Where a pool robot's drive shaft leaves its watertight motor case, one part closes the case, carries the shaft and fixes the drive to the filter chamber. The datum is the chamber wall's outer face on the shaft axis, with outward positive.

- Shaft 8 mm, in a 608 bearing (22 × 7) and a shaft seal 8 × 19 × 7, with the bearing on the dry side.
- The case has a 50 mm bore and a 62 mm square face at 0, and is closed by four 3.5 mm screws on a 70 mm circle at 45°.
- The motor's mounting plate lies from −7 to −4, with two 4.2 mm holes 18 mm either side of the axis. The motor is held from turning only here: 3.5 N m.
- The wall has a 62.6 mm square opening and screw holes at ±44 across, ±22 high.
- A belt pulley begins at +21.7. Belts pull up to 220 N, at worst at +40.
- 0.5 bar outside; chlorinated water.
- 4,000 a year.

Bearing, seal and O-ring must stay concentric and flat in warm water, so I mould the cap in PBT with 30 % glass, which hardly swells. Moulding alone won't hold a bearing fit, so that seat is bored afterwards to 21.95 mm.

The plate is 102 × 68 mm and 4 mm thick. It covers the square opening and reaches the four wall screws. The bearing goes in from the dry side and the seal from outside, with a web between them. The boss ends at 16.3, clear of the pulley.

A groove 1.55 mm deep squeezes a 2 mm O-ring by 22 %. The pilot inside it stops 0.3 mm short of the motor's plate, and the torque pegs 0.2 mm short of the gearbox's face behind that plate, so the cap always closes on the O-ring first.

Two 4 mm pegs enter the plate's holes and hold the torque: 3.5 N m over 36 mm is 97 N each, about 8 MPa in shear. The belts pull at worst 36.5 mm outside this bearing's middle, so it can carry far more than their 220 N: with the gearbox's own support 20 mm further in, 220 × 56.5 / 20 = 620 N, and the gearbox 400 N the other way. How the load really divides between this bearing and the gearbox has to be tested.

The model, in CadQuery:

```python
"""Drive cap."""

import cadquery as cq

DRAFT = 0.6
MOTOR_PLATE_T = 3
GEAR_FACE = -7
SEAL_D = 19
SEAL_W = 7
CASE_MOUTH_D = 50
CASE_FLANGE = 62
CASE_SCREW_R = 35
CAP_T = 4
DRIVE_RING_D = 53
MOUNT_Y = 44
MOUNT_Z = 22
CORD, GROOVE_W, GROOVE_DEEP = 2, 2.7, 1.55  # O-rings and their face grooves
BEARING_D = 22
BEARING_W = 7


def block(w, h, r, z0, z1, at=(0, 0), draft=DRAFT):
    """A drafted block, w x h at z0 and smaller toward z1."""
    pad = cq.Sketch().rect(w, h).vertices().fillet(r)
    return cq.Workplane("XY", origin=(*at, z0)).placeSketch(pad).extrude(z1 - z0, taper=draft)


def peg(d, z0, z1, at=(0, 0), draft=DRAFT):
    """A round boss or hole, d across at z0 and smaller toward z1."""
    return cq.Workplane("XY", origin=(*at, z0)).circle(d / 2).extrude(z1 - z0, taper=draft)


def bore(d, z0, z1):
    return peg(d, z0, z1, draft=0)


PLATE_PINS = [(-18, 0), (18, 0)]


def face_groove(d, z, way):
    """The groove for an O-ring of bore d."""
    r = (d + CORD) / 2
    return (
        cq.Workplane("XY", origin=(0, 0, z))
        .circle(r + GROOVE_W / 2)
        .circle(r - GROOVE_W / 2)
        .extrude(way * GROOVE_DEEP)
    )


DRIVE_SEAL_Z = BEARING_W + 2
BEARING_SEAT_D = BEARING_D - 0.05


def bearing_and_seal_seats(body, z, d=BEARING_SEAT_D):
    """A 608 bearing goes in from below at z, and the shaft seal from above; a web lies between them."""
    seal = z + DRIVE_SEAL_Z
    return (
        body.cut(bore(d, z, z + BEARING_W))
        .cut(peg(BEARING_D + 0.8, z, z + 0.6, draft=35))
        .cut(bore(16, z, seal))
        .cut(bore(SEAL_D, seal, seal + SEAL_W + 0.3))
        .cut(peg(SEAL_D + 0.8, seal + SEAL_W + 0.3, seal + SEAL_W - 0.3, draft=35))
    )


plate = GEAR_FACE + MOTOR_PLATE_T + 0.3
cap = block(2 * MOUNT_Y + 14, CASE_FLANGE + 6, 8, 0, CAP_T, draft=1)

r = CASE_MOUTH_D / 2 - 0.1
pilot = (
    cq.Workplane("XZ")
    .polyline([(r - 2.5, 0), (r, 0), (r - 0.1, plate + 0.5), (r - 0.6, plate), (r - 2.4, plate)])
    .close()
    .revolve(360, (0, 0, 0), (0, 1, 0))
)
cap = cap.union(pilot)  # pilot; it stops short of the motor plate, so that the O-ring closes

for spot in PLATE_PINS:  # they take the motor's torque
    cap = cap.union(block(4.4, 10, 1.5, 0, plate, spot))
    cap = cap.union(peg(4, plate, GEAR_FACE + 0.2, spot))

cap = cap.union(peg(BEARING_D + 5.4, CAP_T, DRIVE_SEAL_Z))
cap = cap.union(peg(SEAL_D + 6, DRIVE_SEAL_Z, DRIVE_SEAL_Z + SEAL_W + 0.3))
cap = bearing_and_seal_seats(cap, 0)
cap = cap.cut(face_groove(DRIVE_RING_D, 0, 1))

case_screws = cq.Workplane("XY").polarArray(CASE_SCREW_R, 45, 360, 4).circle(3.9 / 2).extrude(CAP_T)
mounts = cq.Workplane("XY").rarray(2 * MOUNT_Y, 2 * MOUNT_Z, 2, 2).circle(4.6 / 2).extrude(CAP_T)
cap = cap.cut(case_screws).cut(mounts)

result = cap
```
